A drone's autopilot has to sit above the live power board. Design the shelf that carries it. All positions in mm from the frame's centre, nose toward −y.
- Four standoffs rise 15 mm from the board, with M3 threads, at (±46, −53.5) and (±33, 1.5).
- The autopilot, 81.5 × 50 mm and 38 g, rests on a foam pad 70 × 44 mm centred at (0, −36). The whole pad needs support.
- Two battery terminals, 10 mm square, stand at (±8, −5). Their bolted lugs run aft, reach 14 mm above the board and must stay accessible from above.
- The terminals carry up to 25 V and over 100 A, so a loose or bent shelf must not short them.
- Flight loads reach about 2 g.
- 200 a year.

The load is under 1 N, so insulation matters more than strength. The lugs come within 1 mm of the shelf's height, and a metal shelf that shifted could bridge them. I use 2 mm phenolic laminate, which doesn't conduct, drilled and routed from sheet.

The outline follows the pad and the four screws. The front is 102 mm wide to reach the front standoffs. It then narrows to 78 mm, 4 mm beyond the pad on each side. Behind the pad the middle stops at y = −13, and two tongues run on to the rear standoffs. The gap between them leaves the terminals open from above, so the lugs can be bolted with the shelf in place.

Four 3.4 mm holes take the M3 screws. Outer corners are rounded 3 mm and inward ones 5 mm, which a router cutter can follow.

The part in CadQuery (millimetres):

```python
"""Autopilot shelf."""

import cadquery as cq

SHEET = 2
M3_CLEAR, HOLLOW_CORNER = 3.4, 5
CORNER = 3
BOARD_POSTS = [(46, -53.5), (33, 1.5)]


def both_sides(points):
    return [(side * x, y) for side in (1, -1) for x, y in points]


def whole(half):
    """A symmetric outline from its +x half."""
    return list(half) + [(-x, y) for x, y in reversed(half)]


(front_x, front_y), (rear_x, rear_y) = BOARD_POSTS
outline = whole([(front_x + 5, front_y - 6), (front_x + 5, front_y + 5), (rear_x + 6, front_y + 12), (rear_x + 6, rear_y + 5), (rear_x - 6, rear_y + 5), (rear_x - 12, -13)])


def is_hollow(edge):
    """The corners that point inward all lie between the front and rear posts."""
    return front_y + 8 < edge.Center().y < rear_y


result = (
    cq.Workplane("XY")
    .polyline(outline)
    .close()
    .extrude(SHEET)
    .edges("|Z")
    .filter(is_hollow)
    .fillet(HOLLOW_CORNER)
    .edges("|Z")
    .filter(lambda edge: not is_hollow(edge))
    .fillet(CORNER)
    .faces(">Z")
    .workplane(origin=(0, 0, 0))
    .pushPoints(both_sides(BOARD_POSTS))
    .hole(M3_CLEAR)
)
```
